Air enters a robot's control pedestal through a 190 × 280 mm opening in its wall. A piece is needed that holds a filter mat over the opening and carries the fan behind it. From the opening's centre, four sleeves, 8 mm across and 25 mm long, stand on the wall at (±88, ±149), with M4 screws through them. The mat is 206 × 300 × 8 mm, lies against the wall and must draw out past a long side; notches in its soft ends catch on the sleeves. The fan has a 114 mm bore and M4 holes on a 105 mm square; it sits 50 mm off centre along the long axis. It moves 130 m³/h. The air is dusty but dry. Yearly need: 300.

The piece must guide the air through the mat, yet let the mat slide out. I make it a tray of 1.5 mm aluminium 5052-H32, laser-cut and bent up on four sides, 206 × 318 mm.

The two short ends stop 0.5 mm from the wall and close the box there. The two long sides stop 8 mm from it. They hold down a perforated steel sheet, 1 mm thick, which presses 1 mm into the 8 mm mat. That seals the mat's edges all round and still lets the mat be pulled out beneath.

Without the sheet, the sides would only touch the 8 mm mat, on 1.5 mm of each long edge, and nothing would press its edges or back the middle, so the fan could suck the mat off the wall and draw dusty air past it. The sheet is a piece of its own, which I ask the pedestal's designer to add: galvanised steel, 206 × 312 × 1 mm, about half open over the opening's 190 × 280 mm and plain round it, with 8.5 mm holes for the sleeves and its smooth side to the mat. The sleeves keep it in place, and the sides bear on its long edges, so it needs no screws. Even the fan's highest suction, 150 Pa, bends its plain ends only about 0.2 mm over the 203 mm between the sides, so they stay pressed on the mat.

The back rests on the 25 mm sleeves, so 17 mm remains between sheet and back. Air enters the fan's bore through a ring of π × 114 × 17 = 6,100 mm², at about 6 m/s. The side walls stop 3.5 mm short of the corners, so that the bends do not collide.

CAD program (CadQuery, mm):

```python
"""Fan box. A tray, with the outside of its back on z = 0; its ends reach the wall, and its sides the sheet on the filter mat."""

import cadquery as cq

CLEAR = {3: 3.4, 4: 4.5, 5: 5.5, 6: 6.6, 8: 9, 10: 11, 12: 13.5, 16: 17.5}


def corners(u, v, at=(0, 0)):
    return [(at[0] + a * u, at[1] + b * v) for a, b in ((-1, -1), (1, -1), (1, 1), (-1, 1))]


def folded(width, length, depth, t, r):
    """Sheet of thickness t folded to a channel along y, open below, bent at inner radius r."""
    outside = (
        cq.Workplane("XY")
        .box(width, length, depth, centered=(True, True, False))
        .edges("|Y and >Z")
        .fillet(r + t)
    )
    inside = (
        cq.Workplane("XY")
        .box(width - 2 * t, length, depth - t, centered=(True, True, False))
        .edges("|Y and >Z")
        .fillet(r)
    )
    return outside.cut(inside).translate((0, 0, -depth))


FAN_BOX, FAN_BOX_T, FAN_SPACER, FAN_BOX_POSTS = (206, 318), 1.5, (4.3, 8, 25), corners(88, 149)
FILTER_MAT = (FAN_BOX[0], 300, 8)  # draws out under a long side of the fan box; its notches catch on the sleeves
MAT_SHEET_T = 1  # a perforated steel sheet, which the long sides press 1 mm into the mat
FAN_BOX_D = FAN_SPACER[2] + FAN_BOX_T
FAN_AT = (0, -50)
FAN_HOLES, FAN_BORE = corners(52.5, 52.5), 114

w, h, t = FAN_BOX[0], FAN_BOX[1], FAN_BOX_T
relief = 2 * t + 0.5
sides = folded(w, h - 2 * relief, FAN_BOX_D - (FILTER_MAT[2] - 1 + MAT_SHEET_T), t, t)
ends = folded(h, w - 2 * relief, FAN_BOX_D - 0.5, t, t).rotate((0, 0, 0), (0, 0, 1), 90)

result = (
    sides.union(ends)
    .copyWorkplane(cq.Workplane("XY"))
    .pushPoints(FAN_BOX_POSTS)
    .hole(CLEAR[4])
    .copyWorkplane(cq.Workplane("XY", origin=(*FAN_AT, 0)))
    .pushPoints([(0, 0)])
    .hole(FAN_BORE)
    .pushPoints(FAN_HOLES)
    .hole(CLEAR[4])
)
```
